Light main housing of an air-driven rotary table; 3,000 a year. Heights from its rear mounting face.

- Closes a 28 mm air chamber, end wall at 3, proof 1.05 MPa. A wedge on the port side divides it, on two 3 mm pins 9.7 off-axis, 6.8 apart; an M5 port feeds each side.
- Shaft: O-ring 7.5 × 1.5 behind the end wall.
- Rear housing: 42 mm pilot, 29.8 mm lip ending at 0 with a 29.5 × 1 O-ring round it, three M3.5 on a 36 mm circle, one of them opposite the ports.
- Bearings: 10 × 26 × 8 from 6.3; 20 × 32 × 7 from 28, held by a 41.3 mm ring with four M2.5 on a 36 mm circle, 5° clockwise of the block's diagonals as seen from the table, whose access holes reach them there.
- A 27 mm lever turns between 14.8 and 27.8. Two M5 stop screws from the port side at 17, 19 apart: 2,000 N each.
- A 17.6 × 4.6 clamp piece passes in from the port side at 24.5.
- Host: M5 bolts crosswise at 10.5, 37 apart; M5 threads both ends, 39 square; 45 mm front pilot; 4 mm dowels.

Light weight and many threads point to 6061-T6. The 48 mm square section, with its chamfers and three 0.5 mm reliefs, comes as an extrusion, so after sawing it needs turning, drilling and a little milling.

Both bearing seats open toward the table and are bored in one chucking, which keeps them in line. The 26 mm seat is 0.01 mm under size for a press fit.

The stop holes break into the round lever cavity on a slant. They are tapped 17.5 mm deep, past the far edge, so the screw runs free; about 11 mm is full thread. At 2,000 N that is 2,000/(π × 5 × 11) = 12 MPa of shear.

From each port's flat floor a 2 mm drilling meets a notch beside the wedge. The chamber mouth opens 0.4 mm over 1.2 mm to let seals in. Its wall is ground, hard anodised and polished. An 18 × 5 mm window passes the clamp piece.

The model, in build123d:

```python
"""Front body."""

import math
from collections import namedtuple
from build123d import *

drill_point = 140
HoleSize = namedtuple("HoleSize", "d depth drill drilled mouth pitch point", defaults=[0, drill_point])
edge_break = 0.3
fine_edge = ("C", 0.2)
edge = ("C", edge_break)
lead_in = ("C", 0.5)
trim = 5  # degrees by which a stop screw can shift its end of the swing, each way
block_w = 48
block_len = 28.5
block_chamfer = 2
relief_w, relief_depth, relief_slope = 26, 0.5, 0.8  # a relief and a dowel hole on each side but the port side
collar_d, collar_len = 46.5, 3.5
pilot_d, pilot_len = 45, 4.5
neck_d, neck_len = 44, 8.5
mount_pitch, mount_z = 37, 10.5
corner_pitch = 39
dowel_z = 22.5
port_pitch, port_z = 11, 4.7
stop_pitch, stop_z = 19, 17
window_len, window_w, window_z = 18, 5, 24.5  # passes the retainer, its screws and the driver
index_len = 3
half_w = block_w / 2
neck_end = block_len + neck_len
housing_d = 42
housing_sunk = 2  # pilot depth in the collar
screw_circle = 36
slip = 0.02  # clearance of a pilot or a pin, on its diameter
tight = 0.01  # interference of a pressed bearing ring or pin
joint_z = housing_sunk - collar_len
joint_recess_d = 31.3
joint_recess_depth = 1.5
split_z = joint_z + joint_recess_depth
bore_d, chamber_len, chamber_corner = 28, 20, 1.5
chamber_z = -7
flare, flare_len = 0.4, 1.2  # lead-in at the mouth of each half; the vane's lips and the stopper seal are moulded to follow it
half_chamber = chamber_len / 2
front_wall_z = chamber_z + half_chamber
front_bearing = (10, 15.1, 22.6, 26, 8)  # 6000: takes 1370 N, static rating 1960 N
table_bearing = (20, 23.8, 29.5, 32, 7)  # 6804: takes up to 1000 N with the side load, static rating 2320 N; it locates the rotor
front_shaft_d, _, front_shoulder_d, front_seat_d, _ = front_bearing
lever_journal_d, _, cavity_d, neck_seat_d, neck_seat_len = table_bearing
front_seat_z, neck_seat_z = 6.3, 28
seat_relief = 0.2
gland_bore = 10.2  # as coated, it lets the shaft's 10 mm journal through
stopper_pin_d = 3
stopper_pins = [(-9.7, -3.4), (-9.7, 3.4)]
air_x, air_pitch, air_z = -11.4, 12, 4.4  # each air way starts on its port's flat floor, 0.5 clear of the wall
air_notch_d, air_notch_depth, air_notch_pitch = 2.5, 5.3, 12.8  # and ends in a notch of the front wall, beside the stopper
cavity_z = 14.1
ring_z = neck_seat_z + neck_seat_len
ring_floor_z = ring_z - 0.25  # an outer ring of the least ISO 492 width, 0.12 under, still stands proud and is clamped
ring_recess_d = 41.5
load_circle = 36
tick_depth = 0.12
mount_hole = HoleSize(5.5, block_w, 5.5, block_w, 6)  # clearance for M5
corner_rear = HoleSize(5, 7, 4.2, block_len, 5.4, 0.8)  # M5 mounting thread
corner_front = HoleSize(5, 10, 4.2, block_len, 5.4, 0.8)  # M5 mounting thread
dowel_hole = HoleSize(4 + slip, 4.5, 3.8, 5.2, 4.3)  # H9, for an ISO 2338 pin of 4
port_hole = HoleSize(5, 5, 4.2, 7.5, 5.2, 0.8, 180)  # M5 x 0.8 air port; its flat floor is the air way's spot face
air_hole = HoleSize(2, half_w + air_x, 2, half_w + air_x, 2, point=180)
stop_hole = HoleSize(5, 17.5, 4.2, 17.5, 5.2, 0.8)  # tapped right through the cavity's slanting wall, so that the screw runs free
body_thread = HoleSize(3.5, 7, 2.9, 8.2, 3.7, 0.6)
stopper_pin_socket = HoleSize(stopper_pin_d + slip, 1.8, 2.85, 2.3, 3.6, point=180)
ring_thread = HoleSize(2.5, 5, 2.05, 6.4, 2.7, 0.45)


def polar(r, angle):
    return (r * math.cos(math.radians(angle)), r * math.sin(math.radians(angle)))


def bolt_circle(d, count, start=0):
    return [polar(d / 2, start + k * 360 / count) for k in range(count)]


def pair(pitch):
    return (-pitch / 2, pitch / 2)


corners = [(x, y) for x in pair(corner_pitch) for y in pair(corner_pitch)]
body_screws = bolt_circle(screw_circle, 3)
access_angle = 45
ring_screws = bolt_circle(load_circle, 4, access_angle - trim)  # under the table's access holes while the clamp faces the window
block_corner = [(half_w, half_w - block_chamfer), (half_w - block_chamfer, half_w)]
block_octagon = [point for x, y in block_corner for point in ((x, y), (-y, x), (-x, -y), (y, -x))]
block_octagon.sort(key=lambda point: math.atan2(point[1], point[0]))
block_relief = [(half_w, -relief_w / 2 - relief_slope), (half_w - relief_depth, -relief_w / 2),
                (half_w - relief_depth, relief_w / 2), (half_w, relief_w / 2 + relief_slope)]
block_section = [*block_relief, *block_corner,
                 *[(-y, x) for x, y in block_relief + block_corner],
                 *[(-x, -y) for x, y in block_corner],
                 *[(y, -x) for x, y in block_relief + block_corner]]
front_collar = [(collar_d / 2, -collar_len, edge), (collar_d / 2, 0)]
front_joint = [(housing_d / 2, -collar_len, edge), (housing_d / 2, joint_z), (joint_recess_d / 2, joint_z, edge), (joint_recess_d / 2, split_z)]
front_chamber = [(bore_d / 2 + flare, split_z), (bore_d / 2, split_z + flare_len), (bore_d / 2, front_wall_z, ("R", chamber_corner))]
front_gland = [(gland_bore / 2, front_wall_z, edge), (gland_bore / 2, front_seat_z - seat_relief)]
front_cavity = [(ring_recess_d / 2, neck_end, edge), (ring_recess_d / 2, ring_floor_z), (neck_seat_d / 2, ring_floor_z, edge), (neck_seat_d / 2, neck_seat_z),
                (cavity_d / 2, neck_seat_z), (cavity_d / 2, cavity_z), ((front_seat_d - tight) / 2, cavity_z, lead_in), ((front_seat_d - tight) / 2, front_seat_z),
                (front_shoulder_d / 2, front_seat_z), (front_shoulder_d / 2, front_seat_z - seat_relief)]
front_neck = [(neck_d / 2, neck_end, fine_edge), (neck_d / 2, block_len + pilot_len), (pilot_d / 2, block_len + pilot_len, fine_edge), (pilot_d / 2, block_len)]


def half_section(outline):
    """The sketch of a turned outline, in the XZ plane."""
    with BuildSketch(Plane.XZ) as section:
        with BuildLine():
            Polyline(*[corner[:2] for corner in outline], close=True)
        make_face()
        for r, z, (kind, size) in [corner for corner in outline if len(corner) == 3]:
            corner = section.vertices().sort_by_distance((r, z, 0))[0]
            if kind == "C":
                chamfer(corner, size)
            else:
                fillet(corner, size)
    return section.sketch


def cutter(size):
    """The room that a hole takes, from its mouth at the origin toward -Z."""
    point = size.drill / 2 / math.tan(math.radians(size.point / 2))
    outline = [(0, 0), (size.mouth / 2, 0), (size.d / 2, (size.d - size.mouth) / 2), (size.d / 2, -size.depth),
               (size.drill / 2, -size.depth), (size.drill / 2, -size.drilled), (0, -size.drilled - point)]
    with BuildPart() as hole:
        revolve(half_section(list(dict.fromkeys(outline))), Axis.Z)
    return hole.part


def facing(angle, distance):
    """A plane beside the axis that looks outward: its x runs across the axis and its y along it."""
    return Plane((*polar(distance, angle), 0), x_dir=(*polar(1, angle + 90), 0), z_dir=(*polar(1, angle), 0))


def vee(radius):
    """The section of an engraved line on a rim, at +X."""
    return [(radius - tick_depth, 0), (radius + tick_depth, -2 * tick_depth), (radius + tick_depth, 2 * tick_depth)]


with BuildPart() as body:
    with BuildSketch():
        Polygon(*block_octagon, align=None)
    extrude(amount=block_len)
    chamfer(body.faces().filter_by(Axis.Z).edges(), edge_break)
    with BuildSketch():
        Polygon(*block_section, align=None)
    extrude(amount=block_len, mode=Mode.INTERSECT)
    revolve(half_section([(0, -collar_len), *front_collar, (0, 0)]), Axis.Z)
    revolve(half_section([(0, neck_end), *front_neck, (0, block_len)]), Axis.Z)
    inside = [(0, -collar_len - 1), (housing_d / 2 + 1, -collar_len - 1), (housing_d / 2 + 1, -collar_len), *front_joint, *front_chamber, *front_gland,
              *front_cavity[::-1], (neck_d / 2, neck_end), (neck_d / 2, neck_end + 1), (0, neck_end + 1)]
    revolve(half_section(inside), Axis.Z, mode=Mode.SUBTRACT)
    # Port face
    with Locations(facing(180, half_w)):
        with Locations(*[(x, port_z) for x in pair(port_pitch)]):
            add(cutter(port_hole), mode=Mode.SUBTRACT)
        with Locations(*[(x, air_z) for x in pair(air_pitch)]):
            add(cutter(air_hole), mode=Mode.SUBTRACT)
        with Locations(*[(x, stop_z) for x in pair(stop_pitch)]):
            add(cutter(stop_hole), mode=Mode.SUBTRACT)
    with BuildSketch(facing(180, half_w)):
        with Locations((0, window_z)):
            SlotOverall(window_len, window_w)
    extrude(amount=-half_w, mode=Mode.SUBTRACT)
    with BuildSketch(Plane.XY.offset(split_z)):
        with Locations(*[(air_x, y) for y in pair(air_notch_pitch)]):
            Circle(air_notch_d / 2)
    extrude(amount=air_notch_depth, mode=Mode.SUBTRACT)
    # Mounting from three directions
    with Locations(*[facing(angle, half_w) for angle in (0, 90, 180, 270)]):
        with Locations(*[(x, mount_z) for x in pair(mount_pitch)]):
            add(cutter(mount_hole), mode=Mode.SUBTRACT)
    with Locations(*[facing(angle, half_w - relief_depth) for angle in (0, 90, 270)]):
        with Locations((0, dowel_z)):
            add(cutter(dowel_hole), mode=Mode.SUBTRACT)
    with Locations(*[(x, y, block_len) for x, y in corners]):
        add(cutter(corner_front), mode=Mode.SUBTRACT)
    with Locations(*corners):
        add(cutter(corner_rear), rotation=(180, 0, 0), mode=Mode.SUBTRACT)
    # Body screws, stopper pins, ring collar screws
    with Locations(*[(x, y, joint_z) for x, y in body_screws]):
        add(cutter(body_thread), rotation=(180, 0, 0), mode=Mode.SUBTRACT)
    with Locations(*[(x, y, front_wall_z) for x, y in stopper_pins]):
        add(cutter(stopper_pin_socket), rotation=(180, 0, 0), mode=Mode.SUBTRACT)
    with Locations(*[(x, y, ring_floor_z) for x, y in ring_screws]):
        add(cutter(ring_thread), mode=Mode.SUBTRACT)
    # Index line that the table's scale is read against
    with BuildSketch(Plane.XY.offset(neck_end)):
        Polygon(*vee(neck_d / 2), align=None, rotation=180)
    extrude(amount=-index_len, mode=Mode.SUBTRACT)

result = body.part
```
